A robot's hand-held control unit has two plastic shells, and grinding dust must not get in at the seam between them. 300 units a year.

Both rims are flat and 2.4 mm wide. Their outer edge follows a six-sided outline; with the screen's centre as datum, its corners lie at X ±151, Y −102; X ±151, Y 103; and X ±86, Y 129 mm. The upper two corners are rounded by 120 mm, the other four by 14 mm.

Eight screws inside the rim pull the shells together until their bosses meet. The rims then stand 1 mm apart. The shells are thin, so the seal must not push them open between screws. It should stay on one shell while the unit is being closed, and when it is opened for repair.

The bosses, not the seal, set the gap, so the seal only has to fill 1 mm with light pressure. Solid rubber would push hard on a thin rim and bow it between the screws. Closed-cell foam is soft enough and keeps dust out.

I take foam 1.5 mm thick. Closing the shells squeezes it by a third, which takes up small waves in the moulded rims.

The ring covers the full 2.4 mm of the rim. Anything narrower would be hard to lay straight. It is one closed piece, 302 by 231 mm overall, so no joint can leak. The screws lie inside it, and it needs no holes.

A strip this thin stretches when it is handled, so the foam is self-adhesive on one side and is stuck to one shell first. It is laser-cut from sheet: 300 a year don't call for a cutting die.

The part in CadQuery (millimetres):

```python
"""Pendant gasket."""

import cadquery as cq

PENDANT_OUTLINE = [(-151, -102), (151, -102), (151, 103), (86, 129), (-86, 129), (-151, 103)]
PENDANT_CORNER = 14
PENDANT_BROW = 120
PENDANT_WALL = 2.4
SHELL_GASKET_T = 1.5

pendant_plan = (
    cq.Workplane("XY")
    .polyline(PENDANT_OUTLINE)
    .close()
    .extrude(SHELL_GASKET_T)
    .edges("|Z and (not >Y)")
    .fillet(PENDANT_CORNER)
    .edges("|Z and >Y")
    .fillet(PENDANT_BROW)
)

seal = (
    pendant_plan.faces(">Z")
    .wires()
    .toPending()
    .offset2D(-PENDANT_WALL)
    .cutThruAll()
)

result = seal
```
